The sill is the lowest outer member of the carrier's drive bay, and takes the blow when a stone hits the skid plate under it. Make 400 a year. Lengths are from mid-machine, heights from the ground.

A skid plate is screwed up against the sill's underside at 0 and ±195 mm. A cover panel is screwed to its outer face at ±131 and ±365 mm, height 292. All seven screws are M6, in rivet nuts that need 9 mm holes. On top stand two 30 mm square posts at ±313 mm. Cross tubes, 30 mm square, meet the inner face at ±380 mm, and a plate 80 mm wide is welded to that face at the middle.

Top face at height 302; nothing may hang below 265. Grounded on a stone, the machine may put 2.6 kN on one skid screw. The frame is a steel weldment, painted after welding.

Seven threaded fixings and a blow from below call for flat faces and a stiff section. I use 30 x 30 x 1.5 mm box tube in S355, which matches posts and cross tubes. Sawn to 790 mm, it ends flush with the outer sides of the cross tubes.

The worst blow lands at a skid screw 195 mm out, between the middle plate and a post. Over that 258 mm span, 2.6 kN gives about 160 N m. The 9 mm hole lies right there in the lower wall and leaves about 1,170 mm³, so the stress is near 140 MPa.

Each hole goes through one wall only and is drilled in a jig: three underneath and four in the outer face, 5 mm above the centreline to meet the panel's screws. No nut faces another, as the two rows are at least 64 mm apart along the tube.

The part in FreeCAD (millimetres):

```python
"""Outer sill. Z runs along the tube from one end, with mid-machine at 395; X points outboard and Y up from the centreline, which lies 287 above the ground."""

import FreeCAD as App
import Part
from FreeCAD import Vector

RIVET_NUT_D = 9
COVER_LOW_SCREWS, COVER_LOW_Z = (-365, -131, 131, 365), 292
CAGE = 30
SILL_Z = 287
w, h, wall, length = CAGE, CAGE, 1.5, 790  # a sawn box tube
SKID_SCREW_X = (-195, 0, 195)


def rivet_holes(face_x, places_along):
    return [((face_x, y, z), (-1, 0, 0), RIVET_NUT_D, 4) for y, z in places_along]


def rounded_bar(w, h, radius):
    bar = Part.makeBox(w, h, length, Vector(-w / 2, -h / 2, 0))
    corners = [e for e in bar.Edges if abs(e.CenterOfMass.z - length / 2) < 0.001]
    return bar.makeFillet(radius, corners)


INNER_SILL_HOLES = [((0, -CAGE / 2, length / 2 + x), (0, 1, 0), RIVET_NUT_D, 4) for x in SKID_SCREW_X]
OUTER_SILL_HOLES = INNER_SILL_HOLES + rivet_holes(CAGE / 2, [(COVER_LOW_Z - SILL_Z, length / 2 + x) for x in COVER_LOW_SCREWS])
holes = OUTER_SILL_HOLES

tube = rounded_bar(w, h, 2 * wall).cut(rounded_bar(w - 2 * wall, h - 2 * wall, wall))
for point, way, d, depth in holes:
    tube = tube.cut(Part.makeCylinder(d / 2, depth, Vector(*point), Vector(*way)))

result = tube
Part.show(result)
```
